- Clamps a spring leaf on its pivot post, beside the glass plate of a microscope stage.
- Datum: the post's shoulder, 8 mm across.
- An M3 stud rises 4.3 mm above the shoulder. Its lowest 1.3 mm has no thread.
- Between shoulder and nut lies the leaf's eye: 0.6 mm thick, 9 mm across, with a 3.2 mm hole.
- A finger lifting the leaf's tip pulls with up to 2.4 N, 80 mm from the stud, and the eye must not rock.
- It is in the user's sight and reach, and is wiped with water and 70% ethanol. Liquid should not collect in the thread.
- Each stand has two: 6,000 a year.

Since liquid must stay out of the thread, the nut is closed on top. That makes it a small cap nut, turned from free-cutting brass bar and chromed.

It is 9 mm across, the same as the leaf's eye, so it covers the eye and presses right over the 8 mm shoulder. Lifting the tip pries the eye over the shoulder's far edge, 4 mm beyond the stud's middle and 84 mm from the finger. This pulls on the nut with 2.4 x 84 / 4 = 50 N, which is little for an M3 thread.

The eye stays still only if the nut is tightened beyond that pull, so the rim needs a hold for the fingers: a straight knurl of 0.5 mm pitch between its chamfers, 9 mm across the tips. The program draws the knurl plain, so the order for the nut must ask for it.

The stud reaches 4.3 - 0.6 = 3.7 mm into the nut. The thread is 4.5 mm deep, so the nut clamps the leaf with 0.8 mm to spare before the stud could bottom. The drill goes on to 5.3 mm to give the tap room, and the 6 mm height leaves 0.7 mm of metal above it. The hole must be finished with a flat-bottomed drill, as drawn: the point of a common 118 degree drill is 0.75 mm long and would break through the top. Both rims have 0.4 mm chamfers, so no sharp edge meets the fingers.

CAD program (OpenSCAD, mm):

```openscad
// Clip nut. z = 0 is its underside, which rests on the leaf's eye, 0.6 mm above the post's shoulder.
// The rim's straight knurl is drawn plain.

$fn = 96;

PITCH = 0.5;  // M3
clip_head_d = 9;
clip_head_h = 6;
clip_head_chamfer = 0.4;

nut_thread = 4.5;
nut_drill = 5.3;

eps = 0.01;

module rod(d, z0, z1) {
    translate([0, 0, z0])
        cylinder(d = d, h = z1 - z0);
}

module chamfered_rod(d, z0, z1, c) {
    hull() {
        rod(d - 2 * c, z0, z1);
        rod(d, z0 + c, z1 - c);
    }
}

difference() {
    chamfered_rod(clip_head_d, 0, clip_head_h, clip_head_chamfer);
    rod(3, -eps, nut_thread);
    rod(3 - PITCH, -eps, nut_drill);
}
```
